- The backbone of a carton gripper: everything else hangs on it or stands on it.
- Datum: the robot's tool axis; x across the carton, y along it.
- Above: a 190 mm ring, held by six M10 bolts on a 160 mm circle that pass right through.
- Around: a fixed jaw against x = -226, skirt plates against x = 295 and y = ±375. Their M8 screws enter at mid-thickness: at y = ±60, ±180 and ±300 in the two x edges, at x = -170, -35, 100 and 235 in the two y edges.
- Below: two rails at y = ±250, M6 screws at x = 135, 195 and 255; a cylinder mount with two M10 screws at (100, ±55).
- On top: a valve block, M6 at (75, -300) and (225, -300); a pressure switch, M6 at (-180, -344) and (-90, -344); a hose guard, M6 at (158, ±35); cable saddles, M6 at (205, -80) and (-175, ±295); a hose clip, M8 at (-112, -78).
- Two M18 x 1 sensors look down at (30, 130) and (150, -150). Two 6 mm hoses pass down near (85, -135).
- Load: the jaws squeeze with 1,750 N, 195 mm below the plate.
- 400 a year, kept light.

Every neighbour meets this part on a flat face or a straight edge, so it is one flat plate, 521 x 750 x 15 mm, laser-cut from 6061-T6.

The edges settle the thickness. Jaw and skirts screw into them with M8 threads, 20 mm deep, and 15 mm leaves 3.5 mm of metal on each side of a thread.

Strength follows easily. The squeeze bends the plate with 1,750 N x 0.2025 m = 354 N m, measured to its mid-plane. Across the hose hole 710 mm of width remains, and the stress is 13 MPa.

Rails, valve block, switch, sensors, saddles and clip get threads right through the plate, so they need no nuts. The tool bolts and the screws of cylinder mount and hose guard get clearance holes. The hoses pass through one 40 mm hole, large enough for a rubber grommet. All small holes are drilled in a jig after cutting.

The model, in CadQuery:

```python
"""Gripper plate. z = 0 is the face of the robot's tool flange, 60 above the plate's top."""

import cadquery as cq

CLEARANCE = {3: 3.2, 4: 4.5, 5: 5.5, 6: 6.6, 8: 9, 10: 11, 12: 13.5, 16: 17.5, 20: 22, 24: 26}

GRIP_TOP = -60
GRIP_PLATE_T = 15
GRIP_X = (-226, 295)
GRIP_L = 750
GUARD_HOLES = [(158, y) for y in (-35, 35)]
RAIL_Y = 250
RAIL_MID_X = 195
RAIL_PITCH = 60
CLAMP_CYLINDER_X = (110, 206)
MOUNT_T = 20
GRIP_MID_Z = GRIP_TOP - GRIP_PLATE_T / 2
EDGE_HOLES = [(y, 0) for y in (-300, -180, -60, 60, 180, 300)]
END_HOLES = [(x, 0) for x in (-170, -35, 100, 235)]
RAIL_HOLES = [(RAIL_MID_X + k * RAIL_PITCH, s * RAIL_Y) for s in (-1, 1) for k in (-1, 0, 1)]
MOUNT_HOLES = [(CLAMP_CYLINDER_X[0] - MOUNT_T / 2, y) for y in (-55, 55)]
VALVE_AT = (150, -300)
VALVE_HOLES = [(VALVE_AT[0] + s * 75, VALVE_AT[1]) for s in (-1, 1)]
PRESSURE_SWITCH_AT = (-135, -344)
PRESSURE_SWITCH_HOLES = [(PRESSURE_SWITCH_AT[0] + s * 45, PRESSURE_SWITCH_AT[1]) for s in (-1, 1)]
SENSOR_AT, JAW_SWITCH_AT, HOSE_HOLE_AT, SENSOR_D, HOSE_HOLE_D = (30, 130), (150, -150), (85, -135), 18, 40
TIE_SEATS = [(205, -80), (-175, 295), (-175, -295)]
HOLDER_SEAT = (-112, -78)

plate = cq.Workplane("XY", origin=(sum(GRIP_X) / 2, 0, GRIP_MID_Z)).box(GRIP_X[1] - GRIP_X[0], GRIP_L, GRIP_PLATE_T)

# Through holes, from the top
plate = (
    plate.copyWorkplane(cq.Workplane("XY", origin=(0, 0, GRIP_TOP)))
    .pushPoints([HOSE_HOLE_AT]).hole(HOSE_HOLE_D)
    .pushPoints(RAIL_HOLES + VALVE_HOLES + PRESSURE_SWITCH_HOLES + TIE_SEATS).hole(6)
    .pushPoints([SENSOR_AT, JAW_SWITCH_AT]).hole(SENSOR_D)
    .pushPoints(MOUNT_HOLES).hole(CLEARANCE[10])
    .pushPoints(GUARD_HOLES).hole(CLEARANCE[6])
    .pushPoints([HOLDER_SEAT]).hole(8)
    .polarArray(160 / 2, 30, 360, 6).hole(CLEARANCE[10])
)

# Tapped holes in the four edges
for x, s in zip(GRIP_X, (-1, 1)):
    edge = cq.Plane(origin=(x, 0, GRIP_MID_Z), xDir=(0, 1, 0), normal=(s, 0, 0))
    end = cq.Plane(origin=(0, s * GRIP_L / 2, GRIP_MID_Z), xDir=(1, 0, 0), normal=(0, s, 0))
    plate = plate.copyWorkplane(cq.Workplane(edge)).pushPoints(EDGE_HOLES).hole(8, 20)
    plate = plate.copyWorkplane(cq.Workplane(end)).pushPoints(END_HOLES).hole(8, 20)

result = plate
```
